- Moves the water in one of two pumps of a pool robot: 2 litres a second at 4,000 rpm, straight along the shaft.
- Datum: the motor's mounting face, z toward the outlet.
- Shaft: Ø3.175 with a flat 1.1 mm from its axis from z 16; a clip there carries the impeller. M3 thread from z 28.8 to 34.8 for a lock nut 4 mm high. It turns clockwise, seen from the outlet.
- Duct: starts at z 15 with a short lead-in; bore Ø34.4 behind it, Ø34 at z 33.6. A fixed finger guard begins at z 31.
- Torque: 0.05 N m rated, 0.1 N m peak.
- Filtered pool water with particles below 0.2 mm.
- 60,000 a year.

Flow sets the pitch. Between a 33 mm tip and a 9.6 mm hub there are 783 mm² of passage. At 67 turns a second a 60 mm pitch would advance the water at 4 m/s, or 3.1 l/s without slip. The 2 l/s asked for is 64% of that.

Three blades, 12 mm high, each cover about 75° seen along the shaft. They don't overlap, so an injection mould opens straight along the axis, and a piece with twisted blades needs no slides. The blades' edges are blunt, which gives the mould halves sound faces to shut on.

The tips clear the duct by at least 0.5 mm, room for the particles that pass the filter.

The hub runs from z 16 to 30: it stands on the clip, and the nut clamps it from the thread's side. A flat in the bore drives it. At 0.1 N m the pressure at the flat's edge is about 18 MPa, which is why I take glass-filled PA6.

The model, in FreeCAD:

```python
"""Impeller."""

import math

import FreeCAD as App
import Part
from FreeCAD import Vector

SHAFT_D = 3.175
SHAFT_FLAT = 1.1
IMPELLER_D, IMPELLER_HUB, IMPELLER_AT, BLADES, BLADE_PITCH, BLADE_H, BLADE_ARC = 33, 9.6, (16, 30), 3, 60, 12, 17  # 2 litres a second at 4000 rpm

O, X, Z = Vector(0, 0, 0), Vector(1, 0, 0), Vector(0, 0, 1)


def taper(d0, d1, z0, z1):
    """A boss or core pin with draft: d0 across at z0, d1 at z1."""
    return Part.makeCone(d0 / 2, d1 / 2, z1 - z0, Vector(0, 0, z0))


BLADE_Z, BLADE_TWIST, BLADE_LAND = IMPELLER_AT[0] + 1, 360 * BLADE_H / BLADE_PITCH, 7
SHUT_LEAN = 4  # of the plane on which the mould shuts, below a blade's blunt end
BLADE_SHUT = App.Placement(
    Vector(0, 0, BLADE_Z + BLADE_H * (1 - BLADE_LAND / BLADE_TWIST)),
    App.Rotation(Z, BLADE_TWIST + BLADE_ARC - BLADE_LAND) * App.Rotation(X, SHUT_LEAN - 90),
)


def twisted(start, arc, r0, r1):
    """A sector from the angle start, wound up the impeller's pitch."""
    section = Part.makeLine(Vector(r0, 0, BLADE_Z), Vector(r1, 0, BLADE_Z)).revolve(O, Z, arc)
    section.rotate(O, Z, start)
    spine = Part.Wire([Part.makeLine(Vector(0, 0, BLADE_Z), Vector(0, 0, BLADE_Z + BLADE_H))])
    helix = Part.makeHelix(BLADE_PITCH, BLADE_H, 1)
    helix.translate(Vector(0, 0, BLADE_Z))
    pipe = Part.BRepOffsetAPI.MakePipeShell(spine)
    pipe.setAuxiliarySpine(helix, False, 0)
    pipe.add(section.Wires[0])
    pipe.build()
    pipe.makeSolid()
    return pipe.shape()


def blade_sector():
    """The upright wedge in which a blade lies; it blunts both edges."""
    plan = Part.makeLine(Vector(1, 0, BLADE_Z - 1), Vector(30, 0, BLADE_Z - 1)).revolve(O, Z, BLADE_TWIST + BLADE_ARC - 2 * BLADE_LAND)
    plan.rotate(O, Z, BLADE_LAND)
    return plan.extrude(Vector(0, 0, BLADE_H + 2))


low, high = IMPELLER_AT

# under a blade the hub's draft runs the other way
root = taper(IMPELLER_HUB + 0.1, IMPELLER_HUB + 0.5, BLADE_Z, BLADE_Z + BLADE_H)
root = root.common(twisted(BLADE_ARC / 2, BLADE_TWIST + BLADE_ARC, 3, 8))
below = Part.makeBox(100, 100, 50, Vector(-50, -50, -50))
below.Placement = BLADE_SHUT
root = root.common(below)

blade = twisted(0, BLADE_ARC, IMPELLER_HUB / 2 - 1, IMPELLER_D / 2)
blade = blade.common(blade_sector()).fuse(root).removeSplitter()

impeller = taper(IMPELLER_HUB - 0.1, IMPELLER_HUB, low, BLADE_Z)
impeller = impeller.fuse(taper(IMPELLER_HUB, IMPELLER_HUB - 0.4, BLADE_Z, high))
impeller = impeller.multiFuse([blade.rotated(O, Z, i * 360 / BLADES) for i in range(BLADES)]).removeSplitter()

# D-shaped bore, narrower towards the top
draft = (high - low) * math.tan(math.radians(0.6))
bore_r, flat = SHAFT_D / 2 + 0.19, SHAFT_FLAT + 0.19
bore = Part.makeCone(bore_r, bore_r - draft, high - low, Vector(0, 0, low))
side = Part.makePolygon([
    Vector(-3, -3, low),
    Vector(flat, -3, low),
    Vector(flat - draft, -3, high),
    Vector(-3, -3, high),
    Vector(-3, -3, low),
])
bore = bore.common(Part.Face(side).extrude(Vector(0, 6, 0)))

result = impeller.cut(bore).removeSplitter()
Part.show(result)
```
